On each flank of an outdoor patrol robot a weatherproof 50 mm speaker sits behind a 2 mm panel. The panel has a 50 mm round opening and, centred on it, four 3.4 mm holes on a 62 mm circle. Screws pass through them from outside into M3 threads in the speaker.

What's missing is the protection in front of the cone. It should keep out fingers, keys and sticks, let speech through, and take a palm pushed against it with 150 N. It must not catch clothing, and it stands in sun and rain. We'll need 200 a year.

A flat disc is enough: 72 mm across and 2 mm thick, cut by laser from 5052. It is tumbled so that no edge catches a sleeve, then powder coated. The same four screws hold grille, panel and speaker.

Sound passes through 37 holes of 3.5 mm, one in the middle and rings of 6, 12 and 18 round it. That is too small for a finger, a key or any stick thicker than the holes. The outermost ring ends at 45.5 mm, inside the panel's opening, so every hole leads to the cone. The webs between holes are at least 3.5 mm wide.

A palm's 150 N, spread over the opening, gives about 15 MPa in a solid disc and roughly twice that in the webs. The price of the strong webs is an open area of only 18 % of the opening, so speech should be judged by ear on the first pair.

CAD program (CadQuery, mm):

```python
"""Speaker grille."""

import cadquery as cq

SHEET = 2  # thickness of the disc
GRILLE_D = 72
GRILLE_CIRCLE = 62
CLEAR = {2: 2.4, 3: 3.4, 4: 4.5, 5: 5.5, 6: 6.6, 8: 9, 10: 11}


grille = (
    cq.Workplane("XY")
    .circle(GRILLE_D / 2)
    .extrude(SHEET)
    .faces(">Z")
    .workplane(origin=(0, 0, SHEET))
    .polarArray(GRILLE_CIRCLE / 2, 45, 360, 4)
    .hole(CLEAR[3])
    .pushPoints([(0, 0)])
    .hole(3.5)
)
for k in (1, 2, 3):
    grille = grille.polarArray(14 * k / 2, 0, 360, 6 * k).hole(3.5)

result = grille
```
